- Where a robot's wrist joint turns, a rubber lip on the moving side must run on the still housing without wearing its painted edge.
- Datum: the housing's mouth face; outward is toward the moving side.
- Housing mouth: aluminium, bore 70 mm, outside 77 mm.
- Lip: about 76 mm across. Its free edge stands 0.25 mm outside the mouth face, and it should be bent back by 0.55 mm.
- A metal clamp, 75 mm across, turns with its face 1.1 mm outside the mouth.
- Inside the mouth, screw heads begin 7.2 mm deep; the turning hub there is under 60 mm across.
- Up to 30 rpm, back and forth, dry, in coolant mist and dust.
- No room for screws. 18,000 a year.

The lip runs dry, so the ring is PTFE: low friction without grease, and coolant doesn't harm it. A plain ring of this section is quickly turned from PTFE tube, with no mould to pay for.

The flange is 0.8 mm thick. That puts its face 0.55 mm into the lip's free position, as asked, and leaves 0.3 mm to the turning clamp. It is 76.8 mm across, so it stays just inside the housing's outline.

A spigot 3 mm deep centres the ring in the mouth. It is 0.08 mm larger than the 70 mm bore, and PTFE gives enough for a hand press; a 0.5 mm chamfer leads it in. The press holds the ring only until the joint is closed: PTFE creeps, and shrinks about 0.007 mm more than the aluminium bore for each degree, so some 11 °C of cooling frees it. From then on the lip presses it home, and the clamp, 0.3 mm away, keeps the spigot from leaving the mouth. A loose ring may turn with the lip at times; then its PTFE rubs on the mouth face instead. The bore is 67 mm, which leaves 1.5 mm of wall and clears the hub by over 3 mm. The spigot ends 4.2 mm short of the screw heads.

The model, in CadQuery:

```python
"""Small slide ring. The housing's mouth face is at z = -45.2, and outward is -Z."""

import cadquery as cq

LEAD_IN = 0.5
r, mouth = 38.5, -46  # housing
gear_r = 35  # gear unit
SLIDE_RING, SLIDE_SPIGOT, SLIDE_WALL = 0.8, 3, 1.5

face, seat, bore = mouth + SLIDE_RING, gear_r + 0.04, gear_r - SLIDE_WALL
end = face + SLIDE_SPIGOT

profile = [
    (bore, mouth),
    (r - 0.1, mouth),
    (r - 0.1, face),
    (seat, face),
    (seat, end - LEAD_IN),
    (seat - LEAD_IN, end),
    (bore, end),
]

result = cq.Workplane("XZ").polyline(profile).close().revolve(360, (0, 0), (0, 1))
```
